Each fork of a pallet truck has a sensor in its tip. Its 4 mm cable must run the length of the fork without being caught by pallets or by the leg that nests underneath. Sizes are from the fork's middle, its top face and its heel.

- The fork is an upturned steel channel with an inside bend of R9. A free gap 9 mm wide lies between its side and an inner rib, from 76.2 to 85.2 off the middle. The rib ends 919 from the heel.
- The cable enters through an 8 mm hole at the heel, 80.5 off the middle and 11 below the top.
- The sensor's tail lies on the middle line, 28 below the top and 1,057 from the heel. The cable needs room to bend across to it.
- It is already in place when the fork goes through a paint oven at about 200 °C.
- 300 a year.

Because it goes through the coating oven inside the fork, an ordinary plastic tube is out. Plain S235 tube can be tacked in place and coated with the rest, and needs only sawing to length and deburring inside and out, so that its ends don't cut the cable.

The gap is 9 mm wide, so I take 7.94 mm tube. It lies against the fork's bend with about 0.25 mm left beside the rib. A 1 mm wall leaves a bore of 5.9 mm, enough to draw a 4 mm cable through but not a moulded plug, so the plug is fitted afterwards.

The tube starts at the heel, in line with the 8 mm hole, and is 969 mm long. That stops it 88 mm short of the sensor's tail, so the cable can cross 80 mm to the fork's middle in an easy bend.

CAD program (build123d, mm):

```python
"""Lead conduit, drawn about its own axis. The heel is at y = 120.93, and +y points to the fork's tip."""

from functools import cache
from build123d import *

T16 = 15.88
T19 = 19.05
CUT = Mode.SUBTRACT


def front(y):
    """Sketch plane across the fork at y: x and z, facing the heel (-y)."""
    return Plane.XZ.offset(-y)


FACE_Y = 86
HEEL = FACE_Y + T16 + T19
CONDUIT_D = 7.938
CONDUIT_WALL = 1
CONDUIT_END = 1090


@cache
def make_lead_conduit():
    with BuildPart() as conduit:
        with BuildSketch(front(CONDUIT_END)):
            Circle(CONDUIT_D / 2)
            Circle(CONDUIT_D / 2 - CONDUIT_WALL, mode=CUT)
        extrude(amount=CONDUIT_END - HEEL)
    return conduit.part


result = make_lead_conduit()
```
